Cartons of up to 30 kg are dragged by suction cups onto the two aluminium forks of an unloading robot, hundreds an hour, and the forks need a sliding surface that can be renewed. Each fork's top is flat for 485 and 82 wide; ahead of that it slopes down to the tip at 29 degrees. M4 threads lie on its middle line at 27, 232 and 437 from where the slope begins. The cup carriage travels 7 above the flat. A carton may rest on one fork alone, which is 300 N. Tape and loose flaps must not catch. With two forks per robot, we need 40 a year.

Acetal slides well on cardboard and wears in place of the fork, so this is a flat strip of it, cut by laser, then bevelled and countersunk.

It is 4 thick, which leaves 3 under the cup carriage. M4 countersunk heads sunk just flush would have 1.5 of material below them, but flush heads stand proud as soon as the strip wears, and then tape catches on them. So the countersinks go 0.5 deeper, to 10 across at the top, which leaves 1 below the heads; the strip is renewed when 0.5 has worn off. It covers the whole flat, 485 long, and is 76 wide, 3 inside the fork's edge on each side, so it isn't struck from the side.

The front edge is the place where a flap would catch. A 30 degree bevel carries on the fork's slope and leaves a lip of only 0.5. The strip rests on the fork over its full area, so 300 N needs no strength from it; three screws only keep it in place.

In three round holes they would also keep it from growing. Acetal expands by about 0.00011 per degree and aluminium by 0.000023, so in a container 30 degrees warmer than the workshop the strip gains 205 x 30 x 0.000087 = 0.5 between two screws, and could then bow up by more than the 3 under the carriage. So the middle and rear holes are slots along the strip, 4.5 x 7.5, with their countersinks lengthened by the same 3. They let it slide 1.5 each way; at the rear screw, 410 from the front one, it needs 410 x 30 x 0.000087 = 1.1. The front hole is round and holds the front edge in place; the screws are set in thread locker and only lightly tightened, so that the strip can slide.

CAD program (CadQuery, mm):

```python
"""Wear strip. x counts from the robot's tool flange: the fork's slope begins at x = -652, at the strip's front edge. y = 0 is the fork's middle line, z = 0 its flat top."""

import math
import cadquery as cq

CLEAR = {3: 3.4, 4: 4.5, 5: 5.5, 6: 6.6, 8: 9, 10: 11, 12: 13.5, 16: 17.5}
HAND_Y = 127
TINE_X = (-692, -167)
TINE_Y = 45
TINE_TIP = (40, 22)
STRIP_SCREWS, STRIP_T, STRIP_LEAD = (-215, -420, -625), 4, (3.5, 30)  # the strip's bevel carries on the fork's ramp: height, angle
WEAR, SLIDE = 0.5, 3  # depth of the screw heads below the new top; extra length of the slots, in which the strip grows and shrinks

start, half, (rise, angle) = TINE_X[0] + TINE_TIP[0], (HAND_Y - TINE_Y) / 2 - 3, STRIP_LEAD
rear, middle, front = STRIP_SCREWS
hole, sink = CLEAR[4] / 2, 1.12 * 4 + WEAR  # radii of the M4 holes and, at the top, of their countersinks

bevel = (
    cq.Workplane("XZ")
    .polyline([(start, STRIP_T - rise), (start + rise / math.tan(math.radians(angle)), STRIP_T), (start, STRIP_T)])
    .close()
    .extrude(half, both=True)
)
round_hole = cq.Workplane("XY").center(front, 0).circle(hole).extrude(STRIP_T)
slots = (
    cq.Workplane("XY")
    .pushPoints([(middle, 0), (rear, 0)])
    .slot2D(2 * hole + SLIDE, 2 * hole)
    .extrude(STRIP_T)
)

strip = (
    cq.Workplane("XY", origin=(start, 0, 0))
    .box(TINE_X[1] - start, 2 * half, STRIP_T, centered=(False, True, False))
    .edges("|Z")
    .fillet(4)
    .cut(bevel)
    .cut(round_hole)
    .cut(slots)
)
rims = strip.faces(">Z").val().innerWires()
strip = strip.newObject([edge for rim in rims for edge in rim.Edges()]).chamfer(sink - hole)  # the 90 degree countersinks, round and long

result = strip
```
